Design the member that reaches forward from a camera yoke's cross tube to the tilt pivot. One design has to serve both sides, since crews carry a single spare.

Datum is the cross tube's axis; that tube is 25 mm in diameter. The tilt axis lies 184 mm ahead, and the tilt motor's body there has a radius of 37.5. Nylon clamps for 25 mm round, 9 wide, stand at 26 and 52 on the elbow, and at 100 and 136 on the pivot's plates. Each pair of clamps can be trusted with 9 N m of twist.

At 3 g the pivot carries 81 N down. The camera's share of that, 63 N, acts 28 mm to the inside of the member's axis. Yearly need: 60.

First question: does it need pins as well as clamps? The twist is 63 N x 28 mm = 1.8 N m, well inside the 9 N m of a clamp pair. So the tube stays undrilled. It can be turned end for end or used on either side, and slid in its clamps while the pivot is lined up.

Bending is highest at the elbow's outer clamp, 132 mm behind the tilt axis: 81 x 0.132 = 10.7 N m. A 25 x 1 tube in 6061-T6 has a section modulus of 435 mm³, so that makes 25 MPa.

The length is 122 mm, from 20 to 142. It stands 1.5 mm past the outer clamps at both ends, clears the cross tube by 7.5 and stops 4.5 short of the motor's body. It is sawn from drawn tube, deburred and anodised black.

The model, in CadQuery:

```python
"""Yoke arm. Its rear end lies on x = 0, 20 ahead of the cross tube's axis; +x runs forward to the tilt pivot."""

import cadquery as cq

TUBE_D, TUBE_WALL = 25, 1
HALF = 15  # from the tube's axis to a plate
POST_Y = 175
TILT_Y = -58
UNIT_OUT = 28
YOKE_HUB_T = 6
YOKE_Y = POST_Y - UNIT_OUT - YOKE_HUB_T - HALF
YOKE_ARM_START = 20
YOKE_ARM_L = YOKE_Y - YOKE_ARM_START - TILT_Y - 42
length = YOKE_ARM_L

result = (
    cq.Workplane("YZ")
    .circle(TUBE_D / 2)
    .circle(TUBE_D / 2 - TUBE_WALL)
    .extrude(length)
)
```
